- Holds and seals a vibrating mist disc between a water tank and a nozzle.
- Datum: middle of the disc, z toward the nozzle.
- The disc is 16 across and 0.6 thick. It works at 110 kHz and must be held softly, only near its rim. A foil tail 2.4 wide leaves at one side.
- Tank side: a cup of 20.2 bore, its floor at z -1.57 with a 6.7 mm hole. A 6 mm wick comes through and touches the disc.
- Nozzle side: a flat face at z 1.57 round a 9.6 mm bore. Screws bring it to that place, with no force setting.
- No water may pass round the disc. The disc goes in by hand.
- 100,000 a year.

The disc has to be held softly and sealed on both faces at once, so one silicone ring wraps its rim. It is pressed in a mould and stripped off the core that forms its groove; the rubber gives enough for that.

The groove is 16.1 mm across and 0.6 wide. On the wick side the opening is 11 mm, wide enough to button the disc in and let the wick through. On the nozzle side it is 7.4 mm and leaves the middle of the disc free.

The ring is 19.8 mm across and 2.6 thick, less than the 3.14 mm between cup and nozzle. Only a round bead on each face touches, at 6.4 mm radius, where both neighbours have flat material. Each bead is squeezed 0.33 mm, about a fifth of the rubber over the disc, so the fixed gap sets the pressure.

A 3 mm slot lets the foil tail out. It starts outside the beads, so it opens no path for water.

The part in FreeCAD (millimetres):

```python
"""Disc seal. The disc is buttoned into its groove through the wide mouth, tail first; the beads bear on cup and nozzle."""

import FreeCAD as App
import Part
from FreeCAD import Vector

DISC_D = 16
DISC_T = 0.6
SEAL_D, SEAL_BORE, SEAL_MOUTH, SEAL_T = 19.8, 7.4, 11, 1.3  # SEAL_T to each side of the disc's middle
BEAD_R = 6.4
BEAD_H = 0.6


def brick(x0, x1, y0, y1, z0, z1):
    return Part.makeBox(x1 - x0, y1 - y0, z1 - z0, Vector(x0, y0, z0))


groove, face = DISC_D / 2 + 0.05, DISC_T / 2
bottom = Vector(0, 0, -SEAL_T)
seal = Part.makeCylinder(SEAL_D / 2, 2 * SEAL_T, bottom)
for z in (SEAL_T - 0.1, 0.1 - SEAL_T):
    seal = seal.fuse(Part.makeTorus(BEAD_R, BEAD_H + 0.1, Vector(0, 0, z)))
seal = seal.cut(Part.makeCylinder(SEAL_BORE / 2, 2 * SEAL_T, bottom))
seal = seal.cut(Part.makeCylinder(SEAL_MOUTH / 2, SEAL_T, bottom))
seal = seal.cut(Part.makeCylinder(groove, DISC_T, Vector(0, 0, -face)))
seal = seal.cut(brick(BEAD_R + 1, SEAL_D, -1.5, 1.5, -2 * SEAL_T, face))  # way for the tail, outside the beads

result = seal.removeSplitter()
Part.show(result)
```
